Leads on a moving robot get tugged, and the plugs in its servos have no latch. Design a small holder that keeps a plug in its socket, so that a 50 N pull on the lead never reaches the contacts.

Datum: the socket's centre on the servo's flat side. The plug's body fits within 14 × 10 mm, the long way across the servo, and stands up to 11 mm off the face. One lead of up to 8 mm, or two of 6 mm side by side, leaves straight up through the holder and then bends, mostly toward the servo's rear or to one side. Two M3 threads lie 18 mm to each side and 2 mm toward the servo's rear. On each upper arm a 2 mm plate lies on the servo's side: the plug stands in a slot in it, and the holder stands on the plate.

It must go on and come off with the plug connected. Twenty-eight a year.

The holder has to pass over a lead that is already plugged in, so it is open on the side toward the servo's front. From above it is a U with a roof.

The block is 22 × 14 mm and 14 mm high. Its cavity is 14.6 mm wide and 11 mm high, under a 3 mm roof, and ends 5.3 mm behind the socket's centre. That is 0.3 mm of play at each side of the largest plug and at its back: a print may come out 0.3 mm small, and without play it would not go over the plug.

A slot 12 mm wide in the roof lets one thick lead or two thin ones out. An 8 mm lead reaches 4 mm behind the centre, so the slot ends at 4.2 mm. The slot is narrower than the plug, so the roof overlaps it by 1 mm at each side and 0.8 mm at the back. Over roughly 30 mm² of contact, 50 N is only 1.7 MPa.

On the upper arms the plate lifts the holder by 2 mm. With an 11 mm cavity a plug there could rise 2 mm before the roof stops it, and until then the contacts would take the pull. So the four a year for these places have a cavity 9 mm high, under a 5 mm roof, and are otherwise the same. The model below is the form for the other twenty-four; with RETAINER_PLATE set to 2 it builds the four.

Two ears, 3 mm thick, reach the threads already in the servo, so the case needs no change.

Printing in PA12 makes the stepped cavity without tooling and gives a tough part that survives knocks.

The model, in FreeCAD:

```python
"""Plug retainer. Stands over a socket, open toward the servo's nose, which is -y: a pull on the leads bears on its roof and not on the contacts."""

import FreeCAD as App
import Part
from FreeCAD import Vector

CLEAR = {3: 3.4, 4: 4.5, 5: 5.5, 6: 6.6}
LARGE = dict(length=126, row=18, columns=(40, 58, 76, 94, 112))
ROW = LARGE["row"]
SOCKET_BACK = 16
RETAINER, RETAINER_EAR, RETAINER_ROOF, PLUG_BODY, LEAD_SLOT = (22, 14, 14), 3, 3, (14, 10), (12, 8.4)  # holds a plug in its socket
PLUG_PLAY = 0.3  # at the plug's sides and back, for a print that comes out small
RETAINER_PLATE = 0  # the plate that it stands on: 2 for the four a year on the upper arms, whose roof is thicker by as much


def block(x0, x1, y0, y1, z0, z1):
    return Part.makeBox(x1 - x0, y1 - y0, z1 - z0, Vector(x0, y0, z0))


def rounded_block(x0, x1, y0, y1, z0, z1, r):
    """A block with its upright edges rounded."""
    box = block(x0, x1, y0, y1, z0, z1)
    return box.makeFillet(r, [e for e in box.Edges if abs(e.Curve.Direction.z) > 0.9])


def bore(spots, d, depth):
    """Holes down from the spots."""
    return [Part.makeCylinder(d / 2, depth, Vector(x, y, z - depth)) for x, y, z in spots]


RETAINER_SCREWS = [(x, SOCKET_BACK - LARGE["length"] + LARGE["columns"][-1], RETAINER_EAR) for x in (-ROW, ROW)]

wide, long, high = RETAINER
y = RETAINER_SCREWS[0][1]

retainer = rounded_block(-wide / 2, wide / 2, -long / 2, long / 2, 0, high, 2)
ears = rounded_block(-ROW - 5, ROW + 5, y - 5, y + 5, 0, RETAINER_EAR, 3)
retainer = retainer.fuse(ears).removeSplitter()

plug = block(-PLUG_BODY[0] / 2 - PLUG_PLAY, PLUG_BODY[0] / 2 + PLUG_PLAY, -long, PLUG_BODY[1] / 2 + PLUG_PLAY, 0, high - RETAINER_ROOF - RETAINER_PLATE)
leads = rounded_block(-LEAD_SLOT[0] / 2, LEAD_SLOT[0] / 2, -long, LEAD_SLOT[1] / 2, 0, high, 3)
for tool in [plug, leads] + bore(RETAINER_SCREWS, CLEAR[3], RETAINER_EAR):
    retainer = retainer.cut(tool)

result = retainer.removeSplitter()
Part.show(result)
```
